A foam wing slides onto its spar and must lock to the aircraft with one screw. Your part closes the foam's inner end and does the locking.

x runs outboard from the centreline, y aft, z up. The fairing that it meets ends at x 62, with this outline: nose y -16, trailing edge y 154, underside z -4, top z 20. In that face is a pocket 10.4 mm wide, centred on y 21, from z -1.4 to 6 and in to x 45. An M3 screw comes down into it at x 52 and reaches z 1.5.

The 6 mm spar passes at y 38, z 4.5, a 3 mm pin at y 84, z 0.4, and a 16 x 8 mm plug sits at y 56, z 5. A cover strip 0.8 mm thick lies flush in the wing's underside from y 32.5 to 70.5 and runs in almost to the joint. The foam may start up to 4 mm outboard of the joint.

Someone pulling on the wing puts 20 N outward on the lock; the spar takes the bending. 40 a year.

Foam can't hold a screw, so the rib brings a hard tongue to it. The tongue is 10 x 7 mm and 15 mm long, with its end chamfered by 1 mm to find the pocket. A 4 mm hole takes a threaded M3 insert and leaves 3 mm of wall on either side and toward the tip. At that hole 20 N gives 20 / (6 x 7) = 0.5 MPa, small even across printed layers.

The rest is a 2 mm plate in the wing's outline, glued to the foam. It has a 6.2 mm hole for the spar, 3.2 mm for the pin and 16.2 x 8.2 mm for the plug. Its lower edge is notched by 0.8 mm from y 32.1 to 70.9, so the cover strip passes under it and stays flush.

It is printed in ASA on its outboard face with the tongue standing up, which needs no support.

CAD program (FreeCAD, mm):

```python
"""Left root rib."""

import FreeCAD as App
import Part
from FreeCAD import Vector

PLAY = 0.2  # between printed or routed pieces that are pushed together
RUN_OUT = 6
FAIRING_X, ROOT_X, FOAM_END = 62, 64, 350
LE_ROOT, GLOVE = -3, 13  # the straight leading edge, and how far the root stands ahead of it
CROWN_ROOT, GLOVE_RISE = 16, 4
NOSE_Z, FLAT_Z, KNEE_Y, WING_SLOPE = -1, -4, 90, 0.21  # the top is a plane from the knee aft
TE_Y, TE_SWEEP = 128, 0.09  # the trailing edge at the foam's end, and how it runs aft toward the root
EDGE = 3  # foam trailing edges
SPAR_Y = 38
SPAR_Z = 4.5
SPAR_D = 6
SLEEVE_D = 7
PIN_D = 3
PIN_Z = 0.4
ROOT_PIN = (44, 84)
PLUG = (16, 8)
PLUG_Y = 56
PLUG_Z = 5
LOCK_X = 52
LOCK_Y = 21
LOCK_Z = 6
TONGUE = (10, 7)
STRIP_T, STRIP_FRONT, STRIP_W = 0.8, SPAR_Y - SLEEVE_D / 2 - 2, 38  # cover over the channels and the plug's pocket
INSERT_M3 = 4
X = Vector(1, 0, 0)
Z = Vector(0, 0, 1)


def about(middle, size):
    return middle - size / 2, middle + size / 2


def block(xs, ys, zs):
    """A box between limits."""
    return Part.makeBox(xs[1] - xs[0], ys[1] - ys[0], zs[1] - zs[0], Vector(xs[0], ys[0], zs[0]))


def trailing_edge(x):
    return TE_Y + TE_SWEEP * (FOAM_END - x)


def wing_back(x, y):
    """The height of the wing's top aft of the knee."""
    return FLAT_Z + EDGE + WING_SLOPE * (trailing_edge(x) - y)


def aerofoil(x, le, te, top, knee, knee_z):
    """A flat-bottomed section."""
    back = [(root, knee_z + (top - knee_z) * share) for root, share in ((1, 0), (0.88, 0.6), (0.76, 0.93))]
    front = [(root, NOSE_Z + (top - NOSE_Z) * share) for root, share in ((0.64, 1), (0.48, 0.9), (0.32, 0.66), (0.16, 0.32), (0, 0))]
    under = [(root, NOSE_Z + (FLAT_Z - NOSE_Z) * share) for root, share in ((-0.15, 0.68), (-0.3, 0.96), (-0.42, 1))]
    nose = back + front + under  # by the square root of the distance from the leading edge
    points = [Vector(x, le + (knee - le) * root ** 2, z) for root, z in nose]
    curve = Part.BSplineCurve()
    curve.interpolate(Points=points, Parameters=[1.0 - root for root, _ in nose])
    corners = [points[-1], Vector(x, te, FLAT_Z), Vector(x, te, FLAT_Z + EDGE), points[0]]
    return Part.Wire([curve.toShape()] + [Part.makeLine(a, b) for a, b in zip(corners, corners[1:])])


def wing_section(x):
    glove = 1 + (ROOT_X - x) / 200
    return aerofoil(x, LE_ROOT - GLOVE * glove, trailing_edge(x),
                    CROWN_ROOT + GLOVE_RISE * glove, KNEE_Y, wing_back(x, KNEE_Y))


def make_left_rib():
    tongue = block((LOCK_X - 5, FAIRING_X), about(LOCK_Y, TONGUE[0]), (LOCK_Z - TONGUE[1], LOCK_Z))
    tongue = tongue.makeChamfer(1, [e for e in tongue.Edges if e.BoundBox.XMax < LOCK_X - 4])
    rib = tongue.fuse(Part.makeLoft([wing_section(FAIRING_X), wing_section(ROOT_X)], True, True))

    through = (FAIRING_X - 1, ROOT_X + 1)
    length = through[1] - through[0]
    return rib.cut([
        Part.makeCylinder(INSERT_M3 / 2, TONGUE[1] + 2, Vector(LOCK_X, LOCK_Y, LOCK_Z - TONGUE[1] - 1), Z),
        Part.makeCylinder((SPAR_D + PLAY) / 2, length, Vector(through[0], SPAR_Y, SPAR_Z), X),
        Part.makeCylinder((PIN_D + PLAY) / 2, length, Vector(through[0], ROOT_PIN[1], PIN_Z), X),
        block(through, about(PLUG_Y, PLUG[0] + PLAY), about(PLUG_Z, PLUG[1] + PLAY)),
        block((FAIRING_X - RUN_OUT, ROOT_X + RUN_OUT),
              (STRIP_FRONT - 2 * PLAY, STRIP_FRONT + STRIP_W + 2 * PLAY),
              (FLAT_Z - STRIP_T, FLAT_Z + STRIP_T)),
    ])


result = make_left_rib()
Part.show(result)
```
